Dust and splashing water must not pass between a cabinet's floor and its removable cable-entry plate, which the installer lifts out once to drill and then refits. Counted from the centre of the floor opening, which is 520 x 400 mm, eight collars of 12 mm diameter stand at 0 and ±288 mm across and 0 and ±228 mm in depth, and hold the 600 x 480 mm plate exactly 3 mm above the floor. The seal fills that gap all the way round the opening, to IP54, and stays with the plate when it is lifted; the yearly need is 300.

Closed-cell foam, 4.5 mm thick and free to be squeezed to 3 mm, gives up a third of its height. The collars set that squeeze, so the screws cannot crush it.

Between the opening's edge at 260 mm and the collars' inner edge at 282 mm there are 22 mm. A ring 10 mm wide, 556 x 436 mm outside, leaves 8 mm of floor inside it and 4 mm to the collars.

I cut the ring in one piece on a steel-rule die rather than from four strips, because every butt joint at a corner could leak. The price is the sheet lost from its middle. The outer corners are rounded to 12 mm and the inner ones to 2 mm. The foam is self-adhesive and goes on the plate, so it comes out with it.

The model, in OpenSCAD:

```openscad
// Gland seal.

$fn = 96;

GLAND_W = 600;
GLAND_D = 480;
SEAL_T = 4.5;
SEAL_W = 10;
half_w = GLAND_W / 2 - 22;
half_h = GLAND_D / 2 - 22;
width = SEAL_W;
thickness = SEAL_T;

module rectangle_rounded(w, h, r) {
    offset(r = r)
        square([w - 2 * r, h - 2 * r], center = true);
}

linear_extrude(height = thickness, center = true)
    difference() {
        rectangle_rounded(2 * half_w, 2 * half_h, width + 2);
        rectangle_rounded(2 * (half_w - width), 2 * (half_h - width), 2);
    }
```
